Two of these form the sides of the pumping handle of a strap ratchet, 200,000 a year in all. With the handle shut and the 22 mm spindle's axis as datum, the grip tube's 9 mm necks sit 113 mm ahead and 16 mm up, and a cross rod's 6 mm spigots 52.5 mm ahead and 7 mm up. A 2.5 mm thick drive pawl slides along a ray 17° up, with wings 24 mm long that move between 18.5 and 53 mm; its torsion spring, 1.6 mm wire coiled to a 4.5 mm mean radius, must be held 35.5 mm out, just below it. Shut, the plate rests on the wing of a 4.5 mm thick holding pawl, which lies on a ray 15° down from 20 to 42.5 mm, and must keep it from backing out. Swung open to 172°, it must have pushed that wing beyond 24 mm. The hand pulls with 500 N, shared by both plates.

Every interface lies in one plane, so a flat stamping does it: C45, 2.5 mm, hardened to 38 HRC and zinc plated. The outline is the mechanism.

The lower edge lies on the holding pawl when shut. Behind the wing it steps down 3.5 mm, with 1.6 mm of play, so the pawl cannot leave the teeth. On the far side of the spindle the edge swells into a nose with a 23 mm cam radius, which pushes the wing outward gradually as the handle swings over.

The drive pawl's slot runs from 15 to 53 mm and is 2.9 mm wide, 0.2 mm clear on each face. Below it, two 3 mm slits leave a 5.5 mm post, and the spring's coil drops over that post without another fastener. Both plates have this window although only one holds a spring, so one die makes left and right.

The spindle hole is 22.4 mm. The grip end is rounded to 9.5 mm.

The model, in CadQuery:

```python
"""Handle plate."""

from math import cos, radians, sin, sqrt
import cadquery as cq

PLAY = 0.2
CORNER = 1.25
SLOT_CORNER = 0.6
SPINDLE_D = 22
HOLD_ANGLE = -15
HOLD_T = 4.5
HOLD_WING = 42.5
PLATE_T, TOP, BOSS_R, HEEL, THROAT = 2.5, 25.5, 16, (44.5, -15), (70, 4.5)
NOSE, NOSE_R, CAM_END, CAM_R, CAM_BLEND = (-24.8, 4.5), 19, 226, 23, 6
LOCK_PLAY, LOCK_DEPTH = 1.6, 3.5
GRIP_AT = (113, 16)
END_R = 9.5
NECK_D = 9
ROD_AT = (52.5, 7)
SPIGOT_D = 6
DRIVE_ANGLE = 17
DRIVE_T = 2.5
DRIVE_SLOT = (15, 53)
COIL_AT = 35.5
POST_W, POST_TOP, SLIT_W, SLIT_DEPTH = 5.5, 3.8, 3, 8
BEARING_D = SPINDLE_D + 2 * PLAY


def ray(r, angle, side=0):
    """The point r along a ray from the origin, and side to the left of it."""
    a = radians(angle)
    return (r * cos(a) - side * sin(a), r * sin(a) + side * cos(a))


def round_off(body, points, radius):
    """Fillets the body's upright edges nearest to these points."""
    upright = body.edges("|Z")
    corners = [upright.edges(cq.selectors.NearestToPointSelector((x, y, PLATE_T / 2))).val() for x, y in points]
    return body.newObject(corners).fillet(radius)


edge, lock = HOLD_T / 2 + PLAY, HOLD_WING + LOCK_PLAY
brow, cam = (NOSE[0], TOP), ray(BOSS_R, CAM_END)
seat = [ray(sqrt(BOSS_R**2 - edge**2), HOLD_ANGLE, edge), ray(lock, HOLD_ANGLE, edge), ray(lock, HOLD_ANGLE, edge - LOCK_DEPTH)]
end = [(GRIP_AT[0] + x, GRIP_AT[1] + y) for x, y in (ray(END_R, a) for a in (-87, 1.5, 90))]

plate = (
    cq.Workplane("XY")
    .moveTo(*end[0])
    .threePointArc(end[1], end[2])
    .lineTo(*brow)
    .lineTo(*NOSE)
    .radiusArc(cam, -CAM_R)  # lifts the holding pawl
    .threePointArc((0, -BOSS_R), seat[0])
    .polyline([*seat[1:], HEEL, THROAT], includeCurrent=True)  # shut, it lies on the holding pawl and locks it
    .close()
    .extrude(PLATE_T)
)
plate = round_off(plate, [brow], NOSE_R)
plate = round_off(plate, [NOSE, cam], CAM_BLEND)
plate = round_off(plate, [*seat, HEEL, THROAT], CORNER)

# pawl slot, and the post for the spring's coil
slot = (
    cq.Workplane("XY")
    .transformed(rotate=(0, 0, DRIVE_ANGLE))
    .moveTo(sum(DRIVE_SLOT) / 2, 0)
    .rect(DRIVE_SLOT[1] - DRIVE_SLOT[0], DRIVE_T + 2 * PLAY)
    .extrude(PLATE_T)
    .moveTo(COIL_AT, -SLIT_DEPTH / 2)
    .rect(POST_W + 2 * SLIT_W, SLIT_DEPTH)
    .extrude(PLATE_T)
    .moveTo(COIL_AT, -POST_TOP - SLIT_DEPTH / 2)
    .rect(POST_W, SLIT_DEPTH)
    .cutBlind(PLATE_T)
    .edges("|Z")
    .fillet(SLOT_CORNER)
)

holes = (
    cq.Workplane("XY")
    .circle(BEARING_D / 2)
    .moveTo(*ROD_AT)
    .circle((SPIGOT_D + PLAY) / 2)
    .moveTo(*GRIP_AT)
    .circle((NECK_D + PLAY) / 2)
    .extrude(PLATE_T)
)

result = plate.cut(slot).cut(holes)
```
